The shaft joins the turning bell of a miniature motor to its propeller and runs in two ball bearings. Heights are from the lower bearing's underside.

- Bearings: bore 1.5 mm, inner rings 2.4 mm across, at 0 to 2 and 4 to 6 mm. The shaft must slide through both by hand.
- Bell: bore 1.48 mm, pressed on from above, from 6.4 to 8.6 mm.
- Propeller: its hub slides on from 8.6 to 13.6 mm, and ribs in the upper 2.3 mm grip a 1.5 mm shaft.
- Below: a 0.2 mm washer, then a DIN 6799 clip of size 1.2, 0.3 mm thick. The floor is 2.6 mm below the bearing.

End play should be 0.05 to 0.12 mm. Torque peaks at 4.8 mN m, and pulling off the propeller takes 25 N. Speed reaches 46,000 rpm. Yearly need: 120,000.

Two fits and a stop are wanted on one thin pin. A loose collar would add a part and a tolerance, so the shoulder is upset in a cold header from 420 stainless steel. The groove is then turned, and the shaft hardened and ground.

The shoulder is 2.3 mm across and 0.4 mm high. It fills the space between bearing and bell, stops the bell at 6.4 mm, and rests on the 2.4 mm inner ring without reaching the shields. Below it the shaft is 1.49 mm, to slide through the bearings; above it, 1.5 mm, to grip bell and propeller.

The groove is 1.2 mm in diameter and 0.4 mm wide. Its lower face lies 0.58 mm under the bearing: washer, clip and 0.08 mm of play. There a 25 N pull gives 25 / 1.13 = 22 MPa. The shaft ends 1.6 mm below the bearing, 1 mm clear of the floor, and both ends have 0.15 mm chamfers for threading.

The model, in CadQuery:

```python
"""Motor shaft."""

import cadquery as cq

MOTOR_H = 13.6
SHAFT_D, SHAFT_END = 1.5, 0.15
SHAFT_TAIL = 1.6
JOURNAL_D = SHAFT_D - 0.01  # below the shoulder, so that the shaft slides through both bearings
GROOVE_D, GROOVE_W = 1.2, 0.4  # for DIN 6799 size 1.2, which asks 0.34; 0.4 is the narrowest grooving tool
CLIP_T = 0.3
WASHER_T = 0.2
SHOULDER_D, SHOULDER_H = 2.3, 0.4  # on the shaft: the bell is pressed against it, and it rests on the upper inner ring
END_PLAY = 0.08  # set by the distance from shoulder to groove
GROOVE_Z = -WASHER_T - CLIP_T - END_PLAY
TUBE_TOP = 6


def make_shaft():
    """z = 0 is the lower bearing's underside."""
    journal = cq.Workplane("XY", origin=(0, 0, -SHAFT_TAIL)).circle(JOURNAL_D / 2).extrude(TUBE_TOP + SHAFT_TAIL)
    top = cq.Workplane("XY", origin=(0, 0, TUBE_TOP))
    shoulder = top.circle(SHOULDER_D / 2).extrude(SHOULDER_H)
    upper = top.circle(SHAFT_D / 2).extrude(MOTOR_H - TUBE_TOP)
    groove = (
        cq.Workplane("XY", origin=(0, 0, GROOVE_Z))
        .circle(SHAFT_D)
        .circle(GROOVE_D / 2)
        .extrude(GROOVE_W)
    )
    return (
        journal.union(shoulder)
        .union(upper)
        .faces("<Z or >Z")
        .edges()
        .chamfer(SHAFT_END)
        .cut(groove)
    )


result = make_shaft()
```
